Please design the plate that presses a sack down on to a gripper's tines, so that it doesn't slide out when the robot swings; 300 a year.

A guided air cylinder pushes it with 1,180 N. The cylinder ends in a flat yoke, 60 mm along the sack, 146 mm across it and 12 mm thick, with two M6 threads right through it at ±20 mm along the sack from the centre. Sacks are paper or woven plastic, weigh 25 to 50 kg, and are up to 750 × 450 mm when filled. They must not be cut or burst. The plate also passes on friction of about 470 N sideways. It moves at 250 mm/s and hangs at the end of a long arm, so it should be light.

Sacks burst from local pressure and tear on edges, so the plate is broad, smooth underneath and rounded at the corners. 300 × 160 mm spreads 1,180 N to about 25 kPa. The long side lies along the sack, and the corners have a 30 mm radius.

Beyond the yoke 120 mm overhang at each end. Each overhang carries 472 N at a mean 60 mm, 28 N m. In 8 mm plate that is 17 MPa, low for 6061-T6, and the plate weighs only about 1 kg.

It is laser-cut and its edges are tumbled, so no burr meets the sack. Two M6 screws are countersunk from below and leave no heads to catch. Friction under the clamped yoke and the two screws easily take the 470 N sideways.

A bare underside wouldn't: aluminium on woven plastic has a friction of about 0.25 and passes on only some 300 N, so a heavy sack could slide out. So a 3 mm rubber sheet is glued over the whole underside, with two 14 mm holes for the screws. Its friction of 0.5 or more passes on at least 590 N, it keeps the plate's square rim off the sack, and it adds less than 0.2 kg, which makes about 1.2 kg in all. The sheet is cut separately, so the model is of the aluminium plate alone.

The model, in FreeCAD:

```python
"""Sack pad."""

import FreeCAD as App
import Part
from FreeCAD import Vector

PAD_SIZE = (300, 160, 8)  # the aluminium alone; a 3 mm rubber sheet is glued on its underside, z = 0
CLEAR = 6.6  # M6
SINK = 13.5
YOKE_SCREWS = [(-20, 0), (20, 0)]

width, height, thickness = PAD_SIZE

piece = Part.makeBox(width, height, thickness, Vector(-width / 2, -height / 2, 0))
piece = piece.makeFillet(30, [e for e in piece.Edges if e.BoundBox.ZLength > thickness / 2])

# countersunk from the underside
sink_depth = (SINK - CLEAR) / 2
for x, y in YOKE_SCREWS:
    spot = Vector(x, y, 0)
    piece = piece.cut(Part.makeCylinder(CLEAR / 2, thickness + 2, spot - Vector(0, 0, 1)))
    piece = piece.cut(Part.makeCone(SINK / 2, CLEAR / 2, sink_depth, spot))

result = piece
Part.show(result)
```
